Four of these per aircraft join a drone's legs to its landing skids, 1,200 a year in all.

- The leg is a 25 x 21 mm tube. It meets the skid square, and its end is 14 mm from the skid's axis.
- The skid is a 20 mm tube that runs straight through.
- M4 bolts cross both tubes at right angles to the skid: one through the skid's axis, one through the leg 34 mm up from it.
- The ground is 17.5 mm below the skid's axis, where foam cushions beside the joint touch down.
- A hard landing sends 360 N down the leg.
- Mud, stones and fertiliser.
- Skids get broken and must be replaceable in the field.

Glass-filled nylon doesn't corrode in fertiliser and takes knocks, and both sockets come out of one moulding. Bolts hold the tubes, with no glue, so a skid can be changed in the field.

The leg's end stands on a ledge inside its socket, so the landing load doesn't go through the bolt. The ledge is 21.5 mm across inside, so 128 mm² of the tube's end bears on it, and 360 N on that is 2.8 MPa. Below the ledge the socket is hollowed to keep the walls even. The leg's socket is 31 mm outside and the skid's ring 26 mm, which gives both close to 3 mm of wall. The ring stays 4.5 mm clear of the ground.

The bores are 25.1 and 20.1 mm at their tightest and open by half a degree so that the cores draw. The skid's bore is formed from both ends. Bosses give the bolt heads and nuts flat seats, and the 4.1 mm holes are drilled afterwards.

The part in CadQuery (millimetres):

```python
"""Skid tee."""

import math
import cadquery as cq

DRAFT = 1
LEG_D = 25
LEG_BORE = 21
LEG_SOCKET_D = 31
SKID_D = 20
TEE_H, TEE_SEAT, TEE_RING, TEE_L, TEE_PIN, PIN_HOLE = 48, 14, 26, 32, 34, 4.1


def tan(angle):
    return math.tan(math.radians(angle))


X = cq.Vector(1, 0, 0)
Y = cq.Vector(0, 1, 0)

TEE_BOSS = LEG_SOCKET_D / 2 + 0.5


def tee_leg_core():
    """The leg's seat, and the pocket under it."""
    leg, length = LEG_D / 2 + 0.05, TEE_H + 20 - TEE_SEAT
    seat = cq.Solid.makeCone(LEG_BORE / 2, LEG_BORE / 2 + TEE_SEAT * tan(DRAFT), TEE_SEAT)
    ring = cq.Workplane("XZ").circle(TEE_RING / 2).extrude(TEE_L, both=True)
    socket = cq.Solid.makeCone(leg, leg + length * tan(DRAFT / 2), length, cq.Vector(0, 0, TEE_SEAT))
    return cq.Workplane(obj=seat).cut(ring).union(socket)


def tee_skid_core(way):
    skid, length = SKID_D / 2 + 0.05, TEE_L / 2 + 20
    return cq.Workplane(
        obj=cq.Solid.makeCone(skid, skid + length * tan(DRAFT / 2), length, cq.Vector(0, 0, 0), way)
    )


def tee_moulding():
    wall = LEG_SOCKET_D / 2
    tee = (
        cq.Workplane("XZ")
        .polyline([(0, 0), (TEE_RING / 2 - 1, 0), (wall, TEE_SEAT - 2), (wall, TEE_H - 0.6), (wall - 0.6, TEE_H), (0, TEE_H)])
        .close()
        .revolve(360, (0, 0, 0), (0, 1, 0))
    )
    tee = tee.union(cq.Workplane("XZ").circle(TEE_RING / 2).extrude(TEE_L / 2, both=True))
    for z in (0, TEE_PIN):
        for way in (X, -X):
            tee = tee.union(cq.Workplane(obj=cq.Solid.makeCone(5.6, 5, TEE_BOSS, cq.Vector(0, 0, z), way)))
    for core in (tee_leg_core(), tee_skid_core(Y), tee_skid_core(-Y)):
        tee = tee.cut(core)
    return tee


pin_holes = (
    cq.Workplane("YZ")
    .pushPoints([(0, 0), (0, TEE_PIN)])
    .circle(PIN_HOLE / 2)
    .extrude(LEG_D, both=True)
)

result = tee_moulding().cut(pin_holes)
```
